In a 60 mm square servo motor this shield joins housing and cover, sealed to IP65, and holds the brake magnet (2 N m), the rear bearing (84 N radially) and the encoder; 20,000 a year run at about 90 °C. With z back from the housing's end, housing and cover (from z = 7) both have 54 mm bores and 1.2 mm O-rings, M3 screws enter the housing at (-16, 26) and come from the cover at (16, 26), each with its quarter turns, and a 2 mm dowel at (-10.5, -27.5) locates both. The 48 mm magnet ends at z = 19.2, with M2.5 screws at radius 21.75 (30, 150, 270 degrees) and a dowel at (21.5, 0); the 22 x 6 bearing starts at 19.7; the encoder seats at 27.8, with M2.5 screws at radius 20 (90, 210, 330 degrees) and a dowel at (0, 15).

The magnet ends 12 mm behind the cover's joint, so the shield becomes a deep cup that reaches into the cover. Such a shape suits die casting in A380, with drafted walls and 0.4 mm left on the fits for turning.

The cup is bored 48.2 mm for the magnet. Its wall thins from about 1.9 to 1.5 mm toward the floor, and the floor is 3.5 mm thick under the magnet's screws. A 30 mm boss leaves 4 mm of metal round the bearing. Three arms, 6.6 mm wide, run out from it to the encoder's screws, so the whole end need not be that thick.

The bearing's seat is bored in the same chucking as the housing's spigot, because those two decide how true the shaft runs. Both spigots are 53.96 mm, each with a groove that squeezes its O-ring by 21%.

The part in CadQuery (millimetres):

```python
"""Rear shield."""

from math import cos, radians, sin, sqrt, tan
import cadquery as cq

FRAME = 60
RECESS, RECESS_R, LOBE_R = 10, 5, 2  # corner recesses, for the heads of M5 mounting screws
FLANGE_L = 13
HOUSING_L = 72
SHIELD_L = 7
Z_SHIELD = FLANGE_L + HOUSING_L
LOBE_X, LOBE_Y = 16, 26  # body and cover screws stand in alternate lobes
HEAD_BORE = 6
HEAD_DEPTH = 3.5
LEAD_IN = 0.5
STOCK = 0.4  # left on the castings for machining
DRAFT_OUT, DRAFT_IN = 2, 3  # degrees, on the short castings
CAST_R = 0.8  # in the castings' inside corners
BORE = 54
SPIGOT_PLAY = 0.04
SPIGOT_L = 4
SPIGOT_D = BORE - SPIGOT_PLAY
GROOVE_DEPTH, GROOVE_W, GROOVE_AT = 0.95, 1.6, 1.2  # from the bore
GROOVE_D = BORE - 2 * GROOVE_DEPTH
PITCH = {2: 0.4, 2.5: 0.45, 3: 0.5, 5: 0.8}
CLEARANCE = {2: 2.4, 2.5: 2.9, 3: 3.4}
DOWEL_D = 2
DOWEL_SLIP = 2.05
DOWEL_ROOM = 0.5
DOWEL_L = 6
BODY_DOWEL_AT = (-10.5, -27.5)  # through the rear shield into housing and cover
REAR_BEARING = (10, 22, 6)
BRAKE_D = 48
BRAKE_L = 21.4
Z_POLE = 82.8
BRAKE_SCREW_R = 21.75
BRAKE_SCREW_ANGLE = 30
SPRING_R = 21.5
BRAKE_SEAT_D, BRAKE_SEAT = BRAKE_D + 0.2, Z_POLE + BRAKE_L - Z_SHIELD
SHIELD_WEB, SHIELD_CUP_D, SHIELD_BOSS_D, SHIELD_END, SHIELD_ARM_W = 3.5, 52, 30, 27.8, 6.6
BASE_THREAD = 6
BRAKE_DOWEL_AT, BASE_DOWEL_AT = (SPRING_R, 0), (0, 15)
BASE_T = 3
POST_R = 20
BASE_SCREW_ANGLE = 90


def polar(r, angle):
    return r * cos(radians(angle)), r * sin(radians(angle))


def round_about(r, count, first=0):
    return [polar(r, first + 360 * k / count) for k in range(count)]


def pinwheel(x, y):
    return [(x, y), (-y, x), (-x, -y), (y, -x)]


BODY_SCREWS, COVER_SCREWS = pinwheel(-LOBE_X, LOBE_Y), pinwheel(LOBE_X, LOBE_Y)
BRAKE_SCREWS = round_about(BRAKE_SCREW_R, 3, BRAKE_SCREW_ANGLE)
BASE_SCREWS = round_about(POST_R, 3, BASE_SCREW_ANGLE)


def spigot(d, groove, root, length):
    """A register with its O-ring groove, from the shoulder to the tip."""
    way = 1 if length > 0 else -1
    near, far = root + way * GROOVE_AT, root + way * (GROOVE_AT + GROOVE_W)
    return [(d, root), (d, near), (groove, near), (groove, far), (d, far), (d, root + length - way * LEAD_IN), (d - 2 * LEAD_IN, root + length)]


def mouth(d, z, way, size=LEAD_IN):
    """The chamfered mouth of a bore that runs from z in the direction of way."""
    return [(d + 2 * size, z), (d, z + way * size)]


SWING = 90  # clears the corners of the square
SHIELD_FRONT_SPIGOT, SHIELD_REAR_SPIGOT = spigot(SPIGOT_D, GROOVE_D, 0, -SPIGOT_L), spigot(SPIGOT_D, GROOVE_D, SHIELD_L, SPIGOT_L)
STEP_EDGE = 0.3
SHIELD_BRAKE_BORE = [*mouth(BRAKE_SEAT_D, -SPIGOT_L, 1), (BRAKE_SEAT_D, BRAKE_SEAT), (REAR_BEARING[1], BRAKE_SEAT)]
SHIELD_BEARING_MOUTH = mouth(REAR_BEARING[1], SHIELD_END, -1, STEP_EDGE)


def turned(contour):
    """The solid inside a closed turned contour of diameters and heights."""
    return (
        cq.Workplane("XZ")
        .polyline([(d / 2, z) for d, z in contour])
        .close()
        .revolve(360, (0, 0, 0), (0, 1, 0))
    )


def body_section():
    """The square with its four recessed corners."""
    inner = cq.selectors.BoxSelector((-FRAME / 2 + 1, -FRAME / 2 + 1, -1), (FRAME / 2 - 1, FRAME / 2 - 1, 1))
    return (
        cq.Sketch()
        .rect(FRAME, FRAME)
        .rarray(FRAME, FRAME, 2, 2)
        .rect(2 * RECESS, 2 * RECESS, mode="s")
        .reset()
        .vertices(inner)
        .fillet(RECESS_R)
        .reset()
        .vertices("<X or >X or <Y or >Y")
        .fillet(LOBE_R)
        .reset()
    )


def boss_outline(z):
    """The bearing's boss, with three arms for the encoder."""
    r, half, corner = SHIELD_BOSS_D / 2, SHIELD_ARM_W / 2, 1.5
    # Where the corner's arc meets the arm's side and the boss
    side = sqrt((r + corner) ** 2 - (half + corner) ** 2)
    x, y = side * r / (r + corner), (half + corner) * r / (r + corner)

    def on_arm(along, across, angle):
        c, s = cos(radians(angle)), sin(radians(angle))
        return along * c - across * s, along * s + across * c

    outline = cq.Workplane("XY", origin=(0, 0, z)).moveTo(*on_arm(side, -half, BASE_SCREW_ANGLE))
    for k in range(3):
        angle = BASE_SCREW_ANGLE + 120 * k
        outline = (
            outline.lineTo(*on_arm(POST_R, -half, angle))
            .tangentArcPoint(on_arm(POST_R, half, angle), relative=False)
            .lineTo(*on_arm(side, half, angle))
            .tangentArcPoint(on_arm(x, y, angle), relative=False)
            .tangentArcPoint(on_arm(x, -y, angle + 120), relative=False)
            .tangentArcPoint(on_arm(side, -half, angle + 120), relative=False)
        )
    return outline.close()


def core_drill(d):
    return round(d - PITCH[d], 2)


def slope(depth, angle):
    """What a drafted wall adds to a diameter."""
    return 2 * depth * tan(radians(angle))


def rim(part, z, d):
    """The round edge at z whose diameter is nearest to d."""
    edges = [e for e in part.edges("%CIRCLE").vals() if abs(e.Center().z - z) < 0.01]
    return min(edges, key=lambda edge: abs(2 * edge.radius() - d))


def rear_shield_casting():
    front, brim, web, back = -SPIGOT_L - STOCK, SHIELD_L + SPIGOT_L, BRAKE_SEAT + SHIELD_WEB, SHIELD_END + STOCK
    tip, root = SPIGOT_D + 2 * STOCK, SPIGOT_D + 2 * STOCK + slope(SPIGOT_L, DRAFT_IN)
    body = (
        cq.Workplane("XY", origin=(0, 0, -STOCK))
        .placeSketch(body_section())
        .extrude(SHIELD_L + 2 * STOCK, taper=DRAFT_OUT)
    )
    cup = turned([(0, front), (tip, front), (root, -STOCK), (root, SHIELD_L + STOCK), (tip, brim), (SHIELD_CUP_D, brim), (SHIELD_CUP_D - slope(web - brim, DRAFT_IN), web), (0, web)])
    boss = boss_outline(web).extrude(back - web, taper=DRAFT_OUT)
    casting = body.union(cup).union(boss)
    casting = (
        casting.edges()
        .filter(lambda e: abs(e.Center().z - web) < 0.01 and e.Length() < 100)
        .fillet(CAST_R)
    )
    seat, bore = BRAKE_SEAT_D - STOCK, REAR_BEARING[1] - STOCK
    casting = casting.cut(turned([(0, front), (seat, front), (seat - slope(BRAKE_SEAT + SPIGOT_L, 2.5), BRAKE_SEAT - STOCK),
                                  (bore - slope(SHIELD_END - BRAKE_SEAT, DRAFT_IN), BRAKE_SEAT - STOCK), (bore, back), (0, back)]))
    rims = [rim(casting, z, d) for z, d in ((-STOCK, root), (SHIELD_L + STOCK, root), (BRAKE_SEAT - STOCK, seat))]
    return casting.newObject(rims).fillet(CAST_R)


tip = SHIELD_REAR_SPIGOT[-1][0]
shield = rear_shield_casting().intersect(
    turned([*SHIELD_BRAKE_BORE, *SHIELD_BEARING_MOUTH[::-1], (tip, SHIELD_END), *SHIELD_REAR_SPIGOT[::-1], (SWING, SHIELD_L), (SWING, 0), *SHIELD_FRONT_SPIGOT])
)
shield = (
    shield.copyWorkplane(cq.Workplane("XY", origin=(0, 0, SHIELD_L)))
    .pushPoints(BODY_SCREWS)
    .cboreHole(CLEARANCE[3], HEAD_BORE, HEAD_DEPTH)
)
shield = (
    shield.copyWorkplane(cq.Workplane("XY", origin=(0, 0, SHIELD_END)))
    .pushPoints(COVER_SCREWS)
    .hole(3)
    .pushPoints(BRAKE_SCREWS)
    .hole(CLEARANCE[2.5])
    .pushPoints(BASE_SCREWS)
    .hole(2.5, BASE_THREAD)
    .pushPoints(BASE_SCREWS)
    .hole(core_drill(2.5), BASE_THREAD + 3 * PITCH[2.5])
    .pushPoints([BODY_DOWEL_AT, BRAKE_DOWEL_AT])
    .hole(DOWEL_D)
    .pushPoints([BASE_DOWEL_AT])
    .hole(DOWEL_SLIP, DOWEL_L - BASE_T + DOWEL_ROOM)
)

result = shield
```
